A 2.2 kW motor turns a reducer's eccentric at 1,430 rpm through this shaft. Measured from the shaft's front tip, a 17 mm bore ball bearing sits at 0–10 mm. The eccentric follows at 12–40 mm; it has a 17 mm bore and a 5 × 5 × 25 mm key, and its surface, which carries a roller bearing, comes as close as 12 mm to the axis on one side. A 45 × 75 × 16 mm ball bearing lies at 45.5–61.5 mm, and a lip seal for a 45 mm shaft at 69.5–79.5 mm. The motor's flange face is at 119.5 mm, and its 28 mm shaft, with an 8 × 7 × 50 mm key, reaches 60 mm forward from there. Oil lies ahead of the seal. We need 300 a year.

The motor's shaft reaches in as far as the large bearing, so there is no length for a separate coupling. The rear of this shaft is therefore a socket, 28 mm in bore and 58 mm deep, and the bearing and seal run on its 45 mm outside.

The front is a 17 mm stub for the small bearing and the eccentric, with a key seat 3 mm deep. Torque is 2,200 / 149.8 = 14.7 N·m; on the 14 mm left beside the key seat that gives about 27 MPa.

Between them, a 24 mm step stops the eccentric without touching the roller bearing on it, and a 52 mm collar locates the large bearing by its inner ring only. At the socket's floor, a 36 mm groove clears the top of the keyway and gives chips room. The shaft is 42CrMo4, turned, milled and keywayed, with its seats ground.

The model, in FreeCAD:

```python
"""Input shaft."""

import FreeCAD as App
import Part
from FreeCAD import Vector

CASE_X = 195
CASE_L = 74
GASKET_T = 0.5
RING_L = 34
RING_X = CASE_X + CASE_L + GASKET_T
ADAPTER_X = RING_X + RING_L + GASKET_T
DISC_T = 13
DISC_GAP = 2
PACK_L = 2 * DISC_T + DISC_GAP
DISC_X = RING_X + (RING_L - PACK_L) / 2
INPUT_BEARING = (45, 75, 16)
PILOT_BEARING = (17, 35, 10)
K5 = 0.01
SLIP = 0.04
SHIM_T = 1.5
END_PLAY = 0.5
INPUT_X = DISC_X - END_PLAY - SHIM_T - PILOT_BEARING[2]
INPUT_L = 115
INPUT_COLLAR_D = 52
INPUT_SEAT_Z = 2
INPUT_STUB_L, INPUT_COLLAR_END = DISC_X + PACK_L - INPUT_X, ADAPTER_X + INPUT_SEAT_Z - INPUT_X
SOCKET_L, SOCKET_RELIEF = 58, (36, 5)
THROW_KEY = (5, 5, 25, 3)
MOTOR_KEY = (8, 7, 50, 4)
MOTOR_SHAFT_D = 28


def key_seat(shaft_d, key, z):
    """Where a key lies in its shaft: on the +y side, about z."""
    return Vector(0, shaft_d / 2 - key[3], z)


def keyway_top(shaft_d, key):
    return shaft_d / 2 + key[1] - key[3] + 0.3


def make_key(key, seat):
    """A round-ended key, long in z, standing on its seat towards +y."""
    r = key[0] / 2
    s = key[2] / 2 - r
    a, b = seat + Vector(-r, 0, -s), seat + Vector(-r, 0, s)
    c, d = seat + Vector(r, 0, s), seat + Vector(r, 0, -s)
    outline = Part.Wire([
        Part.LineSegment(a, b).toShape(),
        Part.Arc(b, seat + Vector(0, 0, s + r), c).toShape(),
        Part.LineSegment(c, d).toShape(),
        Part.Arc(d, seat + Vector(0, 0, -s - r), a).toShape(),
    ])
    return Part.Face(outline).extrude(Vector(0, key[1], 0))


SOCKET_R = (INPUT_BEARING[0] + K5) / 2
STUB_R = (PILOT_BEARING[0] - SLIP) / 2
INPUT_OUTSIDE = [(STUB_R - 0.5, 0), (STUB_R, 0.5), (STUB_R, INPUT_STUB_L), (12, INPUT_STUB_L), (12, INPUT_STUB_L + 2),
                 (INPUT_COLLAR_D / 2, INPUT_STUB_L + 2), (INPUT_COLLAR_D / 2, INPUT_COLLAR_END), (SOCKET_R, INPUT_COLLAR_END), (SOCKET_R, INPUT_L - 3), (SOCKET_R - 1, INPUT_L)]
THROW_KEY_SEAT = key_seat(PILOT_BEARING[0], THROW_KEY, INPUT_STUB_L - PACK_L / 2 - 0.5)

profile = [Vector(r, 0, z) for r, z in [(0, 0), *INPUT_OUTSIDE, (0, INPUT_L), (0, 0)]]
shaft = Part.Face(Part.makePolygon(profile)).revolve(Vector(0, 0, 0), Vector(0, 0, 1), 360)

socket_z = INPUT_L - SOCKET_L
socket = Part.makeCylinder((MOTOR_SHAFT_D + SLIP) / 2, SOCKET_L, Vector(0, 0, socket_z))
keyway = Part.makeBox(
    MOTOR_KEY[0], keyway_top(MOTOR_SHAFT_D, MOTOR_KEY), SOCKET_L, Vector(-MOTOR_KEY[0] / 2, 0, socket_z)
)
relief = Part.makeCylinder(SOCKET_RELIEF[0] / 2, SOCKET_RELIEF[1], Vector(0, 0, socket_z - SOCKET_RELIEF[1]))  # chip room
throw_key = make_key(THROW_KEY, THROW_KEY_SEAT)

result = shaft.cut(socket.fuse(keyway)).cut(relief).cut(throw_key).removeSplitter()
Part.show(result)
```
